Two gears in a robot's wrist run in grease behind a flat, stiff cover. This part seals the cover to the gear case.

Datum is the first gear's centre, with 0° towards the second gear's centre, 96 mm away.

- The case's flat rim ends at radius 68 round the first centre and 56 round the second, joined by straight tangents.
- The gear rooms have radii of 56.5 and 46.5. The gears turn 4 mm below the rim.
- Nine M5 screws: five at radius 62 round the first centre, at 75°, 130°, 180°, 230° and 285°; four at radius 51 round the second, at ±35° and ±100°.

It must keep grease in and dust and splashes out, and the cover comes off for service. Quantity: 4,000 a year.

Grease rules out natural rubber, so the material is NBR. A flat sheet 1 mm thick is enough between the case's machined rim and a cover of flat plate. Squeezed to 0.8, it takes up small unevenness without bulging far.

The outside follows the case's rim. The window is the same outline moved in by 12.5 mm, with radii of 55.5 and 43.5. It overhangs the gear rooms by 1 and 3 mm, so the whole rim is covered there, and the gears still pass 4 mm below.

The holes are 5.5 for the M5 screws. The tightest place is at the small end, where only 51 − 2.75 − 46.5 = 1.75 mm of sealed rim lies between the gasket's hole and the gear room. The screws should therefore be tightened evenly.

A steel-rule die cuts outline, window and holes from strip in one stroke, which keeps them true to each other.

The model, in build123d:

```python
"""Gasket."""

import math
from collections import namedtuple
from build123d import *

STOCK = 3
LEAD_IN = 0.5
PITCH = {3: 0.5, 4: 0.7, 5: 0.8, 6: 1, 8: 1.25, 10: 1.5, 12: 1.75, 16: 2, 20: 2.5, 24: 3}
CLEAR = {3: 3.4, 4: 4.5, 5: 5.5, 6: 6.6, 8: 9, 10: 11, 12: 13.5, 16: 17.5, 20: 22}
LAY_X = 96
CASE_RADII = (68, 56)
CENTRE = ((0, 0),)


def over(plane, points=CENTRE, z=0):
    """A plane at each point, z above the given one and looking the same way."""
    return [Plane(plane.location * Pos(u, v, z)) for u, v in points]


def polar(radius, angle):
    return radius * math.cos(math.radians(angle)), radius * math.sin(math.radians(angle))


def frame_of(u0, u1, v0, v1, radius=0):
    return [(u0, v0, radius), (u1, v0, radius), (u1, v1, radius), (u0, v1, radius)]


def outline(plane, points):
    """A sketch through corners (u, v) or (u, v, radius); one that is drawn already is only placed."""
    if isinstance(points, Face):
        return points.moved(plane.location)
    flat = [Vector(p[0], p[1]) for p in points]
    if sum(a.cross(b).Z for a, b in zip(flat, flat[1:] + flat[:1])) < 0:
        points, flat = points[::-1], flat[::-1]
    bends = []
    for k, corner in enumerate(flat):
        radius = points[k][2] if len(points[k]) > 2 else 0
        back, on = ((flat[i % len(flat)] - corner).normalized() for i in (k - 1, k + 1))
        half = math.acos(max(-1, back.dot(on))) / 2
        bends.append([corner + back * radius / math.tan(half), corner + (back + on).normalized() * (radius / math.sin(half) - radius),
                      corner + on * radius / math.tan(half)] if radius else [corner])
    edges = []
    for bend, following in zip(bends, bends[1:] + bends[:1]):
        edges += [Edge.make_three_point_arc(*bend)] if len(bend) == 3 else []
        edges += [Edge.make_line(bend[-1], following[0])] if (bend[-1] - following[0]).length > 1e-6 else []
    return Face(Wire(edges)).moved(plane.location)


def sector(plane, radii, arc, corner=0):
    """A sketch of a part of a ring, evenly about the plane's +x."""
    inner, outer = ([polar(radius, k * side * arc / 2) for k in (-1, 0, 1)] for radius, side in zip(radii, (-1, 1)))
    face = Face(Wire([Edge.make_three_point_arc(*outer), Edge.make_line(outer[2], inner[0]), Edge.make_three_point_arc(*inner), Edge.make_line(inner[2], outer[0])]))
    return (face.fillet_2d(corner, face.vertices()) if corner else face).moved(plane.location)


def slab(plane, points, z0, z1, taper=0, mode=Mode.ADD):
    """Extrudes an outline from z0 to z1 of its plane."""
    extrude(outline(plane.offset(z0), points), amount=z1 - z0, taper=taper, mode=mode)


def turn(plane, rows, mode=Mode.ADD):
    """Revolves rows of (diameter, z) or (diameter, z, radius) about the plane's normal."""
    section = outline(Plane(plane.location * Plane.XZ.location), [(row[0] / 2, *row[1:]) for row in rows])
    revolve(section, Axis(plane.origin, plane.z_dir), mode=mode)


def drum(plane, diameter, z0, z1, bore=0, mode=Mode.ADD):
    turn(plane, [(bore, z0), (diameter, z0), (diameter, z1), (bore, z1)], mode)


Cut = namedtuple("Cut", "kind at size depth inner", defaults=(0,))
EDGES = {"rim": (1, -1), "mouth": (-1, -1), "far rim": (1, 1)}  # the way that a broken edge runs from its face: outward, and toward the tool


def reamed(at, diameter, depth):
    return Cut("ream", at, diameter, depth)


def tapped(at, thread, depth, pitch=0):
    """pitch: only for a fine thread."""
    return Cut("tap", at, thread, depth, pitch)


def pilot_hole(cut):
    """Diameter and full depth of the drill that opens a hole."""
    if cut.kind == "tap":
        pitch = cut.inner or PITCH[cut.size]
        return cut.size - pitch, cut.depth + 2 * pitch
    return (round(cut.size, 1) - (0.25 if cut.size > 13 else 0.15), cut.depth + 1) if cut.kind == "ream" else (cut.size, cut.depth)


def room_of(cut):
    """What one feature takes away."""
    size, depth, inner = cut.size, cut.depth, cut.inner
    with BuildPart() as room:
        if cut.kind in ("pad", "slit"):
            slab(Plane.XY, frame_of(-size[0] / 2, size[0] / 2, -size[1] / 2, size[1] / 2, inner), 0, depth)
        elif cut.kind == "sweep":
            extrude(sector(Plane.XY, *size, inner), amount=depth)
        elif cut.kind in ("face", "groove"):
            drum(Plane.XY, size, 0, depth, inner)
        elif cut.kind == "back":
            drum(Plane.XY, size, -depth, 0, inner)
        elif cut.kind in EDGES:
            outward, upward = EDGES[cut.kind]
            beyond = size + outward * STOCK
            turn(Plane.XY, [(size - outward * 2 * depth, 0), (beyond, 0), (beyond, upward * (depth + STOCK / 2))])
        elif cut.kind == "seat":
            turn(Plane.XY, [(inner, 0), (size, 0), (size, depth - LEAD_IN), (size + 2 * LEAD_IN, depth), (inner, depth)])
        elif cut.kind == "spigot":
            turn(Plane.XY, [(inner, 0), (size, 0), (size, depth), (inner - 2 * LEAD_IN, depth), (inner, depth - LEAD_IN)])
        else:
            drill, deep = pilot_hole(cut)
            wall = [(size, -depth), (drill, -depth), (drill, -deep)] if cut.kind == "tap" else [(size, -deep)]
            turn(Plane.XY, [(0, 0), (size, 0), *wall, (0, -deep - 0.3 * drill)])
    return room.part


def machine(cuts):
    rooms = [(room_of(cut), cut.at) for cut in cuts]
    if rooms:
        add([room.moved(plane.location) for room, planes in rooms for plane in planes], mode=Mode.SUBTRACT)


Sheet = namedtuple("Sheet", "thick legs span radius", defaults=(None, 0))
Leg = namedtuple("Leg", "length angle shape holes windows taps reams", defaults=(0, 0, None, (), (), (), ()))


def sized(points, size):
    return [(u, v, size) for u, v in points]


def plate(thick, shape, **features):
    return Sheet(thick, [Leg(shape=shape, **features)])


def leg_planes(sheet):
    """The underside of each leg, and where the bend before it begins."""
    here, found = Location(), []
    for leg in sheet.legs:
        rise = sheet.thick + sheet.radius if leg.angle > 0 else -sheet.radius
        begins, here = here, here * Pos(0, 0, rise) * Rot(0, -leg.angle, 0) * Pos(0, 0, -rise)
        found.append((Plane(here), Plane(begins), rise))
        here = here * Pos(leg.length, 0, 0)
    return found


def sheet_cuts(sheet):
    """The tapped and reamed holes, which are made after cutting and bending."""
    cuts = []
    for leg, (plane, _, _) in zip(sheet.legs, leg_planes(sheet)):
        cuts += [tapped(over(plane, [(u, v)], sheet.thick), size, sheet.thick + 2 * PITCH[size]) for u, v, size in leg.taps]
        cuts += [reamed(over(plane, [(u, v)], sheet.thick), size, sheet.thick + 1) for u, v, size in leg.reams]
    return cuts


def leg_sketch(sheet, leg):
    with BuildSketch() as sketch:
        add(outline(Plane.XY, leg.shape or frame_of(0, leg.length, *sheet.span)))
        for window in leg.windows:
            add(outline(Plane.XY, window), mode=Mode.SUBTRACT)
        for u, v, size in leg.holes:
            with Locations((u, v)):
                Circle(size / 2, mode=Mode.SUBTRACT)
    return sketch.sketch


LID_SCREWS = [polar(62, a) for a in (75, 130, 180, 230, 285)] + [(LAY_X + u, v) for u, v in (polar(51, a) for a in (-100, -35, 35, 100))]


def case_outline(less=0):
    """Two circles and their tangents, as corners with radii."""
    large, small = (r - less for r in CASE_RADII)
    lean = math.asin((large - small) / LAY_X)
    top = [(-large, large / math.tan(math.pi / 4 - lean / 2), large), (LAY_X + small, small * math.tan(math.pi / 4 - lean / 2), small)]
    return top + [(u, -v, r) for u, v, r in top[::-1]]


GASKET = plate(1, case_outline(), holes=sized(LID_SCREWS, CLEAR[5]), windows=[case_outline(12.5)])
sheet = GASKET
cuts = ()

with BuildPart() as piece:
    for leg, (plane, begins, rise) in zip(sheet.legs, leg_planes(sheet)):
        if leg.angle:
            edge = outline(Plane(begins.location * Plane.YZ.location), frame_of(*sheet.span, 0, sheet.thick))
            revolve(edge, Axis(begins.offset(rise).origin, begins.y_dir * -leg.angle), abs(leg.angle))
        extrude(leg_sketch(sheet, leg).moved(plane.location), amount=sheet.thick, dir=plane.z_dir)
    machine([*sheet_cuts(sheet), *cuts])

result = piece.part
```
